A stepper's rotor has two toothed cores, each 5.5 mm high, on either side of an axially magnetised ring. This is the sheet they are built from.

- Stator bore 16 mm, with teeth at a 7.2° pitch; air gap 0.05 mm.
- The teeth of one core must stand half a pitch off those of the other.
- Shaft seat 9.16 mm across, with one keyway 1.54 mm wide whose floor is 4.1 mm from the axis.
- A shaft collar, 10.6 mm across, touches the outer end of one core.
- The flux changes with every step, up to 500 rpm.
- Cores are handled as solid blocks at a hand-assembly bench, and one press tool has to make every sheet.

The yearly need is 110,000 sheets.

One tool for two cores means that the sheet itself has to create the half-pitch offset. Its key stands a quarter of a pitch, 1.8°, from the middle of a tooth gap. Turn a core over on the same keyway and its teeth move by 3.6°, exactly half a pitch. The key has 0.04 mm of play in the keyway, worth about 0.5° between the cores, so both are turned against the same flank while they are bonded.

The sheet is stamped from 0.5 mm electrical steel, which limits eddy currents; eleven make a core. It has 50 teeth on a 16.1 mm rim. The rim is ground to 15.9 mm after bonding, since the air gap is only 0.05 mm; a sheet stamped at 15.9 mm would leave nothing to grind. The gaps are 0.6 mm wide, and 0.5 mm deep as stamped. Grinding takes 0.1 mm off all round, so they end 0.4 mm deep, between teeth of about two fifths of the pitch.

Four half-sheared pegs, 0.91 mm across, press into 0.9 mm pits in the next sheet, so a core leaves the die as one block. They lie 6.05 mm from the axis and clear the shaft's collar by about 0.3 mm. With pegs on every sheet, each core would also lock onto the one before it in the die, so the tool punches 0.9 mm holes right through the first sheet of each core in place of its pegs. The program draws the sheet with pegs, or that first sheet when FIRST_SHEET is set to True. Both ends of a core then show the same 0.25 mm deep pits, and a core put on the wrong way up would bring its teeth in line with the other's: before the bond cures, the bench must check that the teeth of one core face the gaps of the other.

CAD program (CadQuery, mm):

```python
"""Rotor lamination."""

from math import cos, radians, sin
import cadquery as cq

SHEET = 0.5
STATOR_BORE = 16
TOOTH_GAP, TOOTH_DEPTH, TOOTH_ROOT_R = 0.6, 0.4, 0.25  # the teeth of stator and rotor are two fifths of their pitch wide
DIMPLE_D = 0.9
DIMPLE_H = 0.25
DIMPLE_PRESS = 0.01  # the die's clearance leaves each peg this much larger than its pit
FIRST_SHEET = False  # True draws the first sheet of each core, whose holes keep it off the core before it in the die
ROTOR_TEETH = 50
AIR_GAP = 0.05
GRIND_STOCK = 0.1  # all round the rim, ground off once the cores are bonded
ROTOR_BORE = 9.2
CORE_KEY_W, CORE_KEY_H, CORE_DIMPLE_AT, CORE_DIMPLES = 1.5, 0.4, 6.05, 4
ROTOR_D = STATOR_BORE - 2 * AIR_GAP
TOOTH_ANGLE = 360 / ROTOR_TEETH
ROTOR_GAP_ANGLES = [(k + 0.25) * TOOTH_ANGLE for k in range(ROTOR_TEETH)]
CORE_DIMPLE_ANGLES = [(k + 0.5) * 360 / CORE_DIMPLES for k in range(CORE_DIMPLES)]


def polar(radius, angle):
    return (radius * cos(radians(angle)), radius * sin(radians(angle)))


def dimples(diameter, height):
    points = [polar(CORE_DIMPLE_AT, a) for a in CORE_DIMPLE_ANGLES]
    return cq.Workplane("XY").pushPoints(points).circle(diameter / 2).extrude(height)


gaps = (
    cq.Workplane("XY")
    .polarArray(ROTOR_D / 2, ROTOR_GAP_ANGLES[0], 360, ROTOR_TEETH)
    .rect(2 * TOOTH_DEPTH, TOOTH_GAP)
    .extrude(SHEET)
    .edges("|Z")
    .fillet(TOOTH_ROOT_R)
)
key = (
    cq.Workplane("XY")
    .center(ROTOR_BORE / 2, 0)
    .rect(2 * CORE_KEY_H, CORE_KEY_W)
    .extrude(SHEET)
    .edges("|Z")
    .fillet(TOOTH_ROOT_R / 2)
)
lamination = (
    cq.Workplane("XY")
    .circle(ROTOR_D / 2 + GRIND_STOCK)
    .circle(ROTOR_BORE / 2)
    .extrude(SHEET)
    .cut(gaps)
    .union(key)
)
if not FIRST_SHEET:
    lamination = lamination.union(dimples(DIMPLE_D + DIMPLE_PRESS, SHEET + DIMPLE_H))
lamination = lamination.cut(dimples(DIMPLE_D, SHEET if FIRST_SHEET else DIMPLE_H))

result = lamination
```
